On each shaft of a roll forming station, a forming roll is held in the middle between a fixed collar and a nut. Spacers fill what is left on both sides.

- Collar and nut faces are 160 mm apart. The roll is 130 mm wide and must sit in the centre.
- The shaft is 55 mm in diameter. The spacer has to slide on over an M55 x 2 thread.
- It bears on the roll's side at one end. At the other it meets either the collar, 63 mm in diameter, or the nut, whose face is 67 mm across.
- Allow for 50 kN of clamping force.
- The same piece must fit on either side and either way round.
- Indoors, with oil and some damp.
- 800 a year.

Half of 160 - 130 mm gives the length, 15 mm. That is the one size that matters, because two equal spacers centre the roll.

A plain ring turned from S235 tube is enough. The bore is 55.2 mm, so it passes the 55 mm thread with 0.2 mm to spare. The outside is 68 mm, which supports the whole face of the nut.

The tightest contact is at the collar, between 55.2 and 63 mm: 724 mm², or 69 MPa under 50 kN. Mild steel carries that without hardening.

Both ends have the same 0.5 mm chamfer, so the ring has no wrong way round. It is chromed against rust.

CAD program (build123d, mm):

```python
"""Sleeve 130."""

from build123d import *

SHAFT_D = 55
STACK_HALF = 80
SLEEVE_D = 68


def outline(points, plane=Plane.XY):
    """A closed sketch; a third number rounds that corner."""
    with BuildSketch(plane) as sketch:
        with BuildLine():
            Polyline(*[p[:2] for p in points], close=True)
        make_face()
        for u, v, radius in (p for p in points if len(p) == 3):
            fillet(sketch.vertices().sort_by_distance((u, v, 0))[0], radius)
    return sketch.sketch


def turn(points, mode=Mode.ADD):
    """A body of revolution about z, from diameters and heights."""
    revolve(outline([(d / 2, *rest) for d, *rest in points], Plane.XZ), Axis.Z, mode=mode)


roll_width = 130

length = STACK_HALF - roll_width / 2
with BuildPart() as sleeve:
    turn([(SHAFT_D + 0.2, 0), (SLEEVE_D - 1, 0), (SLEEVE_D, 0.5), (SLEEVE_D, length - 0.5), (SLEEVE_D - 1, length), (SHAFT_D + 0.2, length)])

result = sleeve.part
```
